- Fills the strip between a removable end panel and the roof of a generator's canopy, and ties the two canopy corners together.
- Datum: the canopy's outer end face, and the removable panel's top edge as height 0.
- The corners' flanges stand 1,086 mm apart and run inward from the end face; 48 mm deep they turn toward each other, in lips that stand behind this part. Each takes one M8 screw at height 58, 25 mm deep.
- The roof's flat underside is at height 166. A sponge tape 3 mm thick and 21 mm wide must be squeezed to 2 mm under it.
- The removable panel has to come out without rubbing.
- No machine load; wind, rain and road shake.
- One at each end of the set: 240 a year.

This is a long, light cover that must stay straight enough to press a seal. A flat strip would bow under the tape, so it is a shallow pan: 2 mm DC01 with a 44 mm flange on all four sides.

The face is 1,086 x 160 mm. That leaves 4 mm above the removable panel, so it comes out freely, and 2 mm under the roof, which is the tape's squeezed thickness. The top flange gives the tape its flat seat.

The end flanges lie against the corners, each with one 10 mm hole for its M8 screw; the 2 mm of play lets the fitter set the gap to the roof.

There are no return lips, so four plain folds after laser cutting finish the shape. It is powder-coated against the weather.

The model, in OpenSCAD:

```openscad
// End header. Height 0 is its own lower edge, 4 mm above the removable panel's top edge.

$fn = 96;

ROOF_Z = 2250;
T = 2;     // sheet
BEND = 4;  // the outside radius of its bends
FLANGE = 44;
BOLT_IN = 25;
END_Y = 543;
END_PANEL_Z = [686, 2086];
END_TAPE_GAP = 2;
END_SEAM_Z = [610, 2140];
eps = 0.01;

// A rectangle with its two corners at v0 rounded.
module trough(u0, u1, v0, v1, r) {
    hull() {
        for (u = [u0 + r, u1 - r])
            translate([u, v0 + r]) circle(r);
        translate([u0, v0 + r]) square([u1 - u0, v1 - v0 - r]);
    }
}

// The section of a folded sheet: a web on v = 0 and two flanges toward +v.
module folded(u0, u1) {
    difference() {
        trough(u0, u1, 0, FLANGE, BEND);
        trough(u0 + T, u1 - T, T, FLANGE + eps, BEND - T);
    }
}

// A sheet pan with its face on y = 0 and four flanges toward +y.
module pan(width, z0, z1) {
    half = width / 2;
    // bottom and top flanges
    rotate([0, -90, 0])
        linear_extrude(height = width - 2 * BEND, center = true)
            folded(z0, z1);
    // left and right flanges
    translate([0, 0, z0 + BEND])
        linear_extrude(height = z1 - z0 - 2 * BEND)
            folded(-half, half);
}

module panel() {
    difference() {
        pan(2 * END_Y, 0, ROOF_Z - T - END_TAPE_GAP - END_PANEL_Z[1]);
        translate([0, BOLT_IN, END_SEAM_Z[1] - END_PANEL_Z[1]])
            rotate([0, 90, 0])
                cylinder(d = 10, h = 2 * (END_Y + eps), center = true);
    }
}

panel();
```
